An engine cooler must breathe only outside air, through vents in the housing's rear wall. A duct joins the two, split along its top above the cooler's middle. You have the outboard half; the inboard half comes from a colleague.

The cooler stands on the deck, 560 wide and 1,040 high, with a solid rim round its rear face, 12 mm wide at the sides and 75 at the top. The rear wall's inner face is 196 behind it and is 3 mm sheet, to which your half can be fixed. The deck closes the bottom. The cooler isn't fixed to the housing, and the housing is lowered over it, so the joint between them must be soft. We stock a clip-on foam seal for 3 mm edges: it is 17 wide, grips 12 mm and fills a gap of 8 with 3 of squeeze.

The fan draws 2.6 m³/s. Warm, dusty air; 20 a year.

With the deck as its floor, this half needs only a side and half a roof: one sheet with one fold. I use 3 mm DC01, which suits the seal, laser-cut, folded, welded to the rear wall and, along the seam, to the other half, and painted with them.

From the wall it reaches 188 forward and stops 8 short of the cooler, the gap that the foam fills. The duct hangs on the housing, so the seal slides down the cooler's rear face, under its 3 of squeeze, as the housing comes down. Its lower end gets a small slant to lead it on. So does the lower edge of its run along the roof, which comes broadside over the cooler's top edge in the last 18 mm. Seal and rim are wetted with soapy water first. Afterwards, look through the vents to see that it hasn't rolled or pulled off.

The sheet's middle lies 9 in from the cooler's edge. The 17 mm seal then stays within the cooler's outline, with most of its width on the rim. That makes the side 1,031 high and the roof 271 wide to the seam, measured along the sheet's middle. The fold's inside radius is 8, wide enough for the seal to follow it.

Both halves together leave about 0.55 m², so the air moves at under 5 m/s.

CAD program (build123d, mm):

```python
"""Outer duct, drawn in its place on the machine: x runs rearward, outboard is -y and z is up from the ground.
The deck is at z = 1245, the cooler's rear face at x = 2060 and its middle at y = -933."""

import functools
import math
from build123d import *

SHEET = "steel DC01"
WHITE = "#eceff2 paint"
BOTH = (-1, 1)
DECK_Z = 1245
WALL_T = 3
WALL_BEND = 4
HOUSING_BACK = 2262
COOLER = (200, 280, 1040)
FAN_Y = 12
CRANK = (-945, 1620)
COOLER_X = 1860


def chained(turns):
    """A face through corners, each one point or the three points of an arc."""
    edges = [Edge.make_three_point_arc(*t) for t in turns if len(t) == 3]
    edges += [Edge.make_line(a[-1], b[0]) for a, b in zip(turns, turns[1:] + turns[:1]) if (a[-1] - b[0]).length > 1e-6]
    return Face(Wire(edges))


def rounded(*corners):
    """An outline through corners (x, y), or (x, y, radius) where they are rounded."""
    points, turns = [Vector(*c[:2]) for c in corners], []
    for k, (corner, p) in enumerate(zip(corners, points)):
        a, b = (points[k - 1] - p).normalized(), (points[(k + 1) % len(points)] - p).normalized()
        half = math.radians(a.get_angle(b)) / 2
        r = corner[2] if len(corner) > 2 else 0
        turns.append([p + a * (r / math.tan(half)), p + (a + b).normalized() * (r / math.sin(half) - r), p + b * (r / math.tan(half))] if r else [p])
    return chained(turns)


def strip(points, t, r):
    """The section of a sheet folded along this centre line, with bends of inside radius r."""
    points = [Vector(*p) for p in points]
    heads = [(b - a).normalized() for a, b in zip(points, points[1:])]
    lefts = [Vector(-h.Y, h.X) for h in heads]

    def face_line(s):
        bends = [(*tuple(p + (m + n) * (s * t / 2 / (1 + m.dot(n))))[:2], r + t * (s * m.cross(n).Z < 0)) for p, m, n in zip(points[1:], lefts, lefts[1:])]
        return [tuple(points[0] + lefts[0] * s * t / 2)[:2], *bends, tuple(points[-1] + lefts[-1] * s * t / 2)[:2]]
    return rounded(*face_line(-1), *face_line(1)[::-1])


PIECES = {}


def listed(entry):
    """Enters a piece in the parts list under its function's name, and builds it once."""
    def register(function):
        folder = function.__name__.removeprefix("make_")
        name = folder.replace("_", " ").capitalize()
        PIECES[name] = entry if "bought" in entry else {"folder": folder, **entry}

        @functools.cache
        @functools.wraps(function)
        def build():
            part = function()
            part.label = name
            return part
        return build
    return register


def made(material, finish, **more):
    return listed({"material": material, "finish": finish, **more})


COOLER_Y = CRANK[0] + FAN_Y
COOLER_BACK = COOLER_X + COOLER[0]
COOLER_TOP = DECK_Z + COOLER[2]
DUCT_GAP = 8
DUCT_INSET = 9


def duct_section(t, *sides):
    y, top = COOLER[1] - DUCT_INSET, COOLER_TOP - DUCT_INSET
    near, far = ([(COOLER_Y + s * y, DECK_Z), (COOLER_Y + s * y, top)] if s in sides else [(COOLER_Y, top)] for s in BOTH)
    return strip([*near, *far[::-1]], t, WALL_BEND + 4 - (t - WALL_T) / 2)


def duct_half(side):
    """The cooler draws only outside air, from the rear wall's vents. The halves meet in a seam along the top."""
    with BuildPart() as part:
        with BuildSketch(Plane.YZ.offset(COOLER_BACK + DUCT_GAP)):
            add(duct_section(WALL_T, side))
        extrude(amount=HOUSING_BACK - 2 * WALL_T - COOLER_BACK - DUCT_GAP)
    return part.part


@made(SHEET, WHITE)
def make_outer_duct():
    return duct_half(-1)


result = make_outer_duct()
```
